A vacuum gripper on a robot arm has its pump and release valve inside a round body, and two suction cups on a bar below. Design the block between body and bar that joins pump, valve and cups. Datum: centre of the body's underside, z down, mm.

- Openings in the body, 4.2 across: pump at (0, −7), valve at (0, 14). Each is sealed by a 7 × 1.5 O-ring.
- Each cup's hose starts at a G1/8 elbow with 5.5 of thread, one facing +x and one −x.
- Other openings may be closed with push-in plugs for a 9 mm bore.
- Four M4 × 25 screws at (±23, ±21) come up through the 4 mm bar and need 6 of thread in the body.
- Four M4 cap screws at (±26, ±12) hold the gripper to the arm. Their heads, 7 across, must come out downward with the block in place.
- Vacuum 60 kPa; load 59 N downward. Stay inside the body's 82 mm circle.
- 200 a year.

Two crossed drillings can join all four points, so a plain milled block of 6061 is enough. The screws fix its height: 25 − 4 − 6 = 15 mm.

At mid-height a 5.2 mm gallery runs along x between the two G1/8 ports, which are 8 mm deep. A second runs along y and passes under both pump and valve, which reach it through 4.2 mm holes from the top. It breaks out at both ends, where 9 mm bores take the plugs and can serve as spare ports.

Seats 10 mm across and 1.2 mm deep squeeze the 1.5 mm O-rings by 20%.

The plan is 64 × 58 mm, with 8 mm chamfers that keep the corners inside the circle. The bar's screws pass 4.5 mm holes. Holes of 7.5 mm let the arm's screws and their heads out, so the gripper comes off whole without opening a vacuum joint.

CAD program (build123d, mm):

```python
"""Manifold. Here z points up, and the body's underside is z = -100."""

from build123d import *

CLEAR = {2.5: 2.9, 3: 3.4, 4: 4.5, 5: 5.5, 6: 6.6, 8: 9}  # ISO 273 clearance holes
G18 = (9.73, 0.907)
COUPLING_T = 4
BODY_L = 96
TIE_SCREWS = (52, 24)
TIE_WAY, PLUG_BORE = 7.5, 9  # the ties come out through manifold and crossbar; plain bore of the two spare ports
MANIFOLD, MANIFOLD_CORNER, MANIFOLD_H, MANIFOLD_SCREWS = (64, 58), 8, 15, (46, 42)
SEAL_SEAT = (10, 1.2)
PUMP, VALVE = (36, 28, 58, -7, 24), (24, 12, 34, 14, 17)  # length, width, height, y of the port, between the screws
PORT_DEEP = 8
DOWN = (Align.CENTER, Align.CENTER, Align.MAX)


def corners(x, y, z=0):
    return [Pos(i * x, j * y, z) for i in (1, -1) for j in (1, -1)]


def bore(places, d, depth):
    """Holes down from each place, in the piece that is being built."""
    with Locations(*places):
        Cylinder(d / 2, depth, align=DOWN, mode=Mode.SUBTRACT)


def drill(places, d, depth):
    """Blind holes that end in the drill's point."""
    bore(places, d, depth)
    with Locations(*[p * Pos(0, 0, -depth) for p in places]):
        Cone(0, d / 2, 0.3 * d, align=DOWN, mode=Mode.SUBTRACT)


def facing_x(x, y, z):
    return Plane((x, y, z), x_dir=(0, 1, 0), z_dir=(1, 0, 0)).location


def facing_nose(x, y, z):
    return Plane((x, y, z), x_dir=(1, 0, 0), z_dir=(0, -1, 0)).location


BOTH_SIDES = (Location(), Rot(0, 0, 180))
BODY_END = -COUPLING_T - BODY_L
PORT_Z = BODY_END - MANIFOLD_H / 2
TIES = corners(TIE_SCREWS[0] / 2, TIE_SCREWS[1] / 2)
MANIFOLD_HOLES = corners(MANIFOLD_SCREWS[0] / 2, MANIFOLD_SCREWS[1] / 2)
SIDE_PORTS = [side * facing_x(MANIFOLD[0] / 2, 0, PORT_Z) for side in BOTH_SIDES]
END_PORTS = [side * facing_nose(0, -MANIFOLD[1] / 2, PORT_Z) for side in BOTH_SIDES]

with BuildPart() as part:
    with BuildSketch(Plane.XY.offset(BODY_END)) as outline:
        Rectangle(*MANIFOLD)
        chamfer(outline.vertices(), MANIFOLD_CORNER)
    extrude(amount=-MANIFOLD_H)
    bore([Pos(0, 0, BODY_END) * p for p in MANIFOLD_HOLES], CLEAR[4], MANIFOLD_H)
    bore([Pos(0, 0, BODY_END) * p for p in TIES], TIE_WAY, MANIFOLD_H)
    bore(SIDE_PORTS, G18[0], PORT_DEEP)
    drill(END_PORTS, PLUG_BORE, PORT_DEEP)
    bore([SIDE_PORTS[0], END_PORTS[0]], 5.2, MANIFOLD[0])  # galleries
    bore([Pos(0, unit[3], BODY_END) for unit in (PUMP, VALVE)], 4.2, MANIFOLD_H / 2)
    bore([Pos(0, unit[3], BODY_END) for unit in (PUMP, VALVE)], *SEAL_SEAT)  # O-ring seats

result = part.part
```
